Under each end of a small table stand for a measuring instrument goes one leg, so 200 are needed a year. The leg carries a pine board 19 mm thick and 56 mm wide whose upper face must be at least 90 mm above the table, and its outer face is flush with the board's end. It may have to bear the whole 100 N of a leaning hand, and when the stand is shoved along the table, friction pushes its foot sideways, in line with the board, with about 6.25 N. The finished stand must also fit into a box 173 mm deep.

With no rail between the legs, the joint at the top resists the shove alone. At 83 mm high the stand reaches 102 mm, and the foot's 6.25 N gives about 6.25 x 83 = 520 N·mm. Across half of a 19 mm leg that is 520 / 9.5 = 55 N trying to open the joint.

Two 6 x 25 mm dowels take it. They sit 16 mm apart in holes 15 mm deep, which leaves 1 mm under each dowel for glue. The glued sides come to about 490 mm², or 0.11 N/mm².

Two 2 x 40 mm nails, 36 mm apart, add to this. They enter end grain, where nails hold least, so the leg is oak rather than pine. Pilots 1.6 mm wide and 16 mm deep keep them from splitting it.

The grain stands upright, so the leg doesn't change height with the seasons. It is crosscut from sawn strip against a stop, which makes the pair equal, and left bare.

The model, in FreeCAD:

```python
"""Bench leg."""

import FreeCAD as App
import Part
from FreeCAD import Vector

BENCH_W = 56
BENCH_H = 102
BOARD_T = 19
LEG_H = BENCH_H - BOARD_T
NAIL_PITCH = 36
NAIL_PILOT_D, NAIL_PILOT_DEPTH = 1.6, 16  # for lost-head nails 2 x 40
DOWEL_D = 6
DOWEL_PITCH = 16
LEG_DOWEL_HOLE = 15

leg = Part.makeBox(BOARD_T, BENCH_W, LEG_H, Vector(-BOARD_T / 2, -BENCH_W / 2, 0))

holes = []
for y in (-DOWEL_PITCH / 2, DOWEL_PITCH / 2):
    holes.append(
        Part.makeCylinder(DOWEL_D / 2, LEG_DOWEL_HOLE, Vector(0, y, LEG_H - LEG_DOWEL_HOLE))
    )
for y in (-NAIL_PITCH / 2, NAIL_PITCH / 2):
    holes.append(
        Part.makeCylinder(NAIL_PILOT_D / 2, NAIL_PILOT_DEPTH, Vector(0, y, LEG_H - NAIL_PILOT_DEPTH))
    )

leg = leg.cut(holes)

result = leg
Part.show(result)
```
